A small servo stands upright in a foam wing, and foam cannot hold its screws. This part gives them something to bite on. Datum: middle of the servo's case, at the underside of its lugs; y along the case, in mm.

- Case 12 × 23; lugs 32 long overall, with screw holes at y ±14.
- Screws: 2.2 × 9.5 tapping, through lugs 2.2 thick.
- The lead leaves one end of the case, 14 below the lugs, and has a plug already fitted. The part must go on after that.
- Around it is foam, to which it is glued; the servo's lower body hangs in a pocket 14 wide and 36 long, centred on the case.
- The servo arm's rod pulls along y with up to 19 N, 18 above the lugs.
- One shape for left and right.
- 300 a year.

A closed ring would have to come up over the case from below. The plug would go through it, but the lead, 1.1 mm thick, would not pass the 0.3 mm of play at the case's end. The seat is a C, open on one long side, and slides in between lugs and lead. Chamfers at the mouth guide it on, and turning it round serves the other wing.

It measures 15.3 × 39 × 7.8 mm. The screws reach 7.3 mm into it, so their points stay inside. Pilot holes are 1.7 mm with a small lead-in.

The thickness also serves the foam. If one end face took the whole stall pull, it would press with 19 / (15.3 × 7.8) = 0.16 MPa, which is about the limit of light foam; the glued sides and the ledge below share it. The pull also tips the seat, as it acts 18 + 7.8 / 2 = 21.9 mm above the seat's middle: 19 × 21.9 = 416 N mm. If the glue on the two end faces, 39 mm apart, took that alone, each would carry 416 / 39 = 10.7 N, or 0.09 MPa in shear; the glued long sides relieve them. The ledge, 1.5 mm wide at each end, is too narrow to hold it alone, so the sides must be glued over their full height. A 2 mm rail joins the two ends, and the case has 0.3 mm of play.

It is printed in ABS on its top face, solid round the screws.

CAD program (build123d, mm):

```python
"""Servo seat."""

from build123d import *

LEAD_IN = 0.3
CASE_W = 12
CASE_L = 23
LUG_HOLES = 28
SEAT_L, SEAT_T, SEAT_R, SEAT_RAIL, SEAT_PLAY, SEAT_PILOT_D = 39, 7.8, 3.2, 2, 0.3, 1.7
POCKET_W = 14


def rims(part, d):
    """The round edges of that diameter."""
    return part.edges().filter_by(GeomType.CIRCLE).filter_by(lambda edge: abs(2 * edge.radius - d) < 1e-3)


SEAT_W = (POCKET_W + CASE_W) / 2 + SEAT_PLAY + SEAT_RAIL
SEAT_OFFSET = (SEAT_W - POCKET_W) / 2  # of its middle, outboard of the servo's

# Takes the servo's two screws. Open on one side, it slides on between the lugs and the lead, and the two go into the wing together.
# Origin in its top, in the middle of the servo's case
with BuildPart() as seat:
    with BuildSketch():
        with Locations((SEAT_OFFSET, 0)):
            RectangleRounded(SEAT_W, SEAT_L, SEAT_R)
        with Locations((CASE_W / 2 + SEAT_PLAY, 0)):
            Rectangle(SEAT_W, CASE_L + 2 * SEAT_PLAY, align=(Align.MAX, Align.CENTER), mode=Mode.SUBTRACT)
        with GridLocations(0, LUG_HOLES, 1, 2):
            Circle(SEAT_PILOT_D / 2, mode=Mode.SUBTRACT)
    extrude(amount=-SEAT_T)
    chamfer(seat.edges().filter_by(Axis.Z).group_by(Axis.X)[0].sort_by_distance((0, 0, 0))[:2], 2 * LEAD_IN)
    chamfer([*seat.faces().sort_by(Axis.Z)[0].outer_wire().edges(), *rims(seat, SEAT_PILOT_D).group_by(Axis.Z)[-1]], LEAD_IN)

result = seat.part
```
